Hot air leaves a compressor through an oil cooler that lies flat under a slotted roof. This part seals the cooler to the roof, so that no air slips past, and damps noise there. Quantity: 1,500 a year.

Datum is the centre of the cooler in plan; heights are measured down from the roof sheet.

- Roof slots: a field of 136 × 428 mm, centred.
- Cooler sides: upright 2 mm sheet edges, outer faces at x = ±76.5 mm, along y = ±216 mm, 9 mm down.
- Cooler ends: soft sponge strips, 153 × 18 mm, centred at y = ±230 mm, their free tops 7.5 mm down.
- Room under the roof: x from −76.5 mm, where a partition stands, to 88 mm; y from −259 to 339 mm.

The room is at up to 40 °C, and the oil in the cooler at an estimated 95 °C.

What's needed is a soft gasket that also absorbs sound, so I use one flat sheet of 12 mm foam, die cut and glued under the roof.

- **Thickness:** the cooler's side edges stand 9 mm below the roof and press 3 mm into the foam. The end strips meet it with 4.5 mm of squeeze, shared between two soft parts. The lining therefore meets the cooler on all four sides.
- **Corners:** with the strips centred at y = ±230 mm, the side edges end 5 mm short of them. The partition shuts the two gaps on its side, but through the two on the free side a little air would slip past. I therefore ask the cooler's designer to move the strips 6 mm inward, to centres at y = ±224 mm. They then begin at y = ±215 mm and press 1 mm against the ends of the side edges, which closes the corners. The lining suits both places: after the move it presses on the outer 13 mm of each strip, and the inner 5 mm stand free under the window.
- **Window:** 137 × 440 mm, 4 mm longer at each end than the side edges. It is set 2 mm away from the partition, which leaves a 10 mm land on that side for the sheet edge to press into. The land covers the last 1.5 mm of the slots there; the rest of the grille is open.
- **Outline:** 163 × 580 mm. It runs 10 mm past the cooler's free side and, beyond the end strips, lines nearly the full width of the roof against noise.

The model, in build123d:

```python
"""Exhaust lining. The origin is the cooler's centre in plan; z runs up from the free underside, and the face glued to the roof is at z = 12."""

from build123d import *

HERE, CUT = Location(), Mode.SUBTRACT


def about(size):
    return -size / 2, size / 2


FRAME_T = 1.5
FOAM_T = 12
PARTITION_X = 129
ROOF_LINING = (348, 580)
CORE_END = 180
CORE_L = 440
TUBES = 10
TUBE_T = 5
FIN_H = 9
CHEEK_T = 2
CORE_W = 2 * CHEEK_T + (TUBES + 1) * FIN_H + TUBES * TUBE_T
EXHAUST = (PARTITION_X + FRAME_T + CORE_W / 2, CORE_END - CORE_L / 2)


def oblong(plane, us, vs, radius=0):
    with BuildSketch(plane) as sketch:
        with Locations((sum(us) / 2, sum(vs) / 2)):
            if radius:
                RectangleRounded(us[1] - us[0], vs[1] - vs[0], radius)
            else:
                Rectangle(us[1] - us[0], vs[1] - vs[0])
    return sketch.sketch


def block(xs, ys, zs, radius=0, taper=0, mode=Mode.ADD):
    """A box from zs[0] to zs[1], with rounded upright edges."""
    extrude(oblong(Plane.XY.offset(zs[0]), xs, ys, radius), zs[1] - zs[0], taper=taper, mode=mode)


def windows(seats, width, height, radius, depth=6, home=HERE):
    """A rounded opening under each seat; a radius of half the height makes a slot."""
    with BuildSketch(*(Plane(home.inverse() * seat) for seat in seats)) as sketch:
        if 2 * radius < height:
            RectangleRounded(width, height, radius)
        else:
            SlotOverall(width, height)
    extrude(sketch.sketch, -depth, mode=CUT)


with BuildPart() as part:
    block((-CORE_W / 2, CORE_W / 2 + 10), [y - EXHAUST[1] for y in about(ROOF_LINING[1])], (0, FOAM_T), 3)
    windows([Pos(2, 0, FOAM_T)], CORE_W - 16, CORE_L, 3, FOAM_T)

result = part.part
```
